The rotor of a three-pole 12 kV switch is cast in epoxy, and a steel shaft turns it from the front. Needed is the metal socket, cast into the rotor's front end, that takes the shaft's torque.

- Shaft end: a hexagon 16.9 mm across flats with its corners turned to 19 mm diameter. One flat lies 1 mm deeper. It enters 28 mm from the rotor's front face.
- Shaft and rotor may go together in one position only, since the shaft also drives the position indicator.
- The rotor is 50 mm in diameter here. Keep at least 5 mm of resin round the socket.
- The slot for the first live bridge begins 76 mm behind the front face. The socket is at earth potential; leave at least 40 mm of resin between them, for 75 kV impulse.
- Torque: blows of up to 330 N·m as the rotor is stopped, an estimate still to be tested; 8,000 operations.
- Dry SF6, no access after assembly.
- 2,000 a year.

Resin holds a polygon far better than a round bush, so the socket is made from hexagon steel bar, 30 mm across flats. Its corners reach 34.6 mm, which leaves 7.7 mm of epoxy in the 50 mm rotor. If a 330 N·m blow spreads evenly over the loaded halves of the six flats, the resin sees 330,000 / (6 × 8.66 × 25 × 4.33) = 59 MPa, in compression.

A groove 5 mm wide, turned down to 26 mm diameter, keeps the hub from creeping out of the rotor. About 3 mm of steel remains there over the socket's corners.

The socket is drilled and then broached right through, 17 mm across flats, 0.1 mm over the shaft's hexagon. One flat stands 1 mm further in, so the shaft enters one way only.

The length of 30 mm takes the shaft's 28 mm with 2 mm to spare and leaves 76 − 30 = 46 mm of resin to the first live slot. C45 is strong enough to carry the torque through these walls and still broaches well.

The model, in build123d:

```python
"""Rotor hub."""

from build123d import *

DRIVE_HEX = 17
HUB_FLATS = 30
HUB_L = 30
MASTER_FLAT = 1  # one flat of each drive hexagon lies so much deeper, so that rotor and indicator couple one way only
ON_FACE = (Align.CENTER, Align.CENTER, Align.MIN)


def tube(outside, bore, length):
    with BuildPart() as ring:
        Cylinder(outside / 2, length, align=ON_FACE)
        Hole(bore / 2)
    return ring.part


def drive_hexagon(flats):
    """A hexagon with its master flat toward +y."""
    with BuildSketch() as flat:
        RegularPolygon(flats / 2, 6, major_radius=False)
        with Locations((0, flats / 2 - MASTER_FLAT)):
            Rectangle(flats, flats, align=(Align.CENTER, Align.MIN), mode=Mode.SUBTRACT)
    return flat.sketch


def rotor_hub_blank():
    with BuildPart() as blank:
        with BuildSketch():
            RegularPolygon(HUB_FLATS / 2, 6, major_radius=False)
        extrude(amount=-HUB_L)
        with Locations((0, 0, -20)):
            add(tube(40, 26, 5), mode=Mode.SUBTRACT)
    return blank.part


with BuildPart() as hub:
    add(rotor_hub_blank())
    with BuildSketch():
        add(drive_hexagon(DRIVE_HEX))
    extrude(amount=-HUB_L, mode=Mode.SUBTRACT)

result = hub.part
```
